Behind an instrument in its 340 mm long box stands this wall, which carries the hinged lid. From the middle of its top rim on the outer face, two hinges are centred 108 mm to either side, each with a 30 mm long, 0.9 mm thick leaf lying on the face and three countersunk 2 x 6 mm screws, 10 mm apart and 6.35 mm down; the open lid rests against the face 32 mm down with up to 125 N, which pulls each screw by 42 N, or by an estimated 160 N if the lid is dropped open. The end pieces, 14 mm thick and flush with the wall's ends, present end grain 4.5 mm behind the face, the floor's lip is 175 mm down with a raised part starting 6.9 mm behind the face, and 100 walls a year are needed for rooms that swing between dry and damp.

Screw holding decides the material. Each screw has 5.1 mm in the wood, of which 2.7 mm is full thread. At 30 N/mm² oak holds 30 x 2 x 2.7 = 162 N: ample for a leaning hand, and only just enough for a dropped lid. Pine would hold about half.

The wall is 6.5 mm thick, inside the 6.9 mm that the floor leaves. The 1.4 mm pilots stop at 5.1 mm, so 1.4 mm of wood covers the tips. All six are drilled in a jig, which keeps the two hinge pins in line.

The board is sawn with its grain lengthwise. Rebates 14 mm wide and 2 mm deep, routed right through, seat the ends. Three brads at each end, in 1 mm pilots, back up the glue on end grain.

Two plain 2 mm holes go through the wall 4.5 mm under the rim, 132 and 148 mm from the middle.

CAD program (OpenSCAD, mm):

```openscad
/*
Body back, drawn upside down.

The origin is the middle of the top rim on the outer face. y runs down to the floor,
z out of the face, and x to the left as seen from outside with the rim up.
*/

$fn = 96;

LENGTH = 340;
BODY_H = 182;
WALL_T = 6.5;
END_T = 14;
PANEL_T = 9;
REBATE = 2;  // depth of the rebates in walls and panels
LIP = PANEL_T - REBATE;
BODY_WALL_H = BODY_H - LIP;
END_X = (LENGTH - END_T) / 2;
PIN_HOLE_D = 2;
PIN_HOLE_DOWN = 4.5;
BACK_PIN_HOLES_X = [132, 148];
BRAD_PILOT_D = 1;
BRAD_IN = 13;  // from a wall's rim and foot
BRAD_ROWS = [BRAD_IN, BODY_WALL_H / 2, BODY_WALL_H - BRAD_IN];
HINGE_X = 108;
LEAF_HOLE_PITCH = 10;
LEAF_HOLE_DOWN = 6.5;
HINGE_PILOT_D = 1.4;
HINGE_PILOT_DEPTH = 5.1;
BACK_GAP = 0.3;  // between the back rims when shut, so that the lid lands on its front and can't be hinge-bound
PIN_UP = BACK_GAP / 2;  // above each rim
HINGE_HOLES = [for (s = [-1, 1], i = [-1:1]) [s * HINGE_X + i * LEAF_HOLE_PITCH, LEAF_HOLE_DOWN - PIN_UP]];
BACK_PIN_HOLES = [for (x = BACK_PIN_HOLES_X) [x, PIN_HOLE_DOWN]];
BRAD_HOLES = [for (s = [-1, 1], y = BRAD_ROWS) [s * END_X, y]];
EPS = 0.01;

module board() {
    translate([-LENGTH / 2, 0, -WALL_T])
        cube([LENGTH, BODY_WALL_H, WALL_T]);
}

// rebates for the ends
module rebates() {
    for (m = [0, 1])
        mirror([m, 0, 0])
            translate([END_X - END_T / 2, -EPS, -WALL_T - EPS])
                cube([END_T + EPS, BODY_WALL_H + 2 * EPS, REBATE + EPS]);
}

// drilled from the outer face, right through unless a depth is given
module holes(points, d, depth = WALL_T + EPS) {
    for (p = points)
        translate([p.x, p.y, -depth])
            cylinder(d = d, h = depth + EPS);
}

difference() {
    board();
    rebates();
    holes(HINGE_HOLES, HINGE_PILOT_D, HINGE_PILOT_DEPTH);
    holes(BRAD_HOLES, BRAD_PILOT_D);
    holes(BACK_PIN_HOLES, PIN_HOLE_D);
}
```
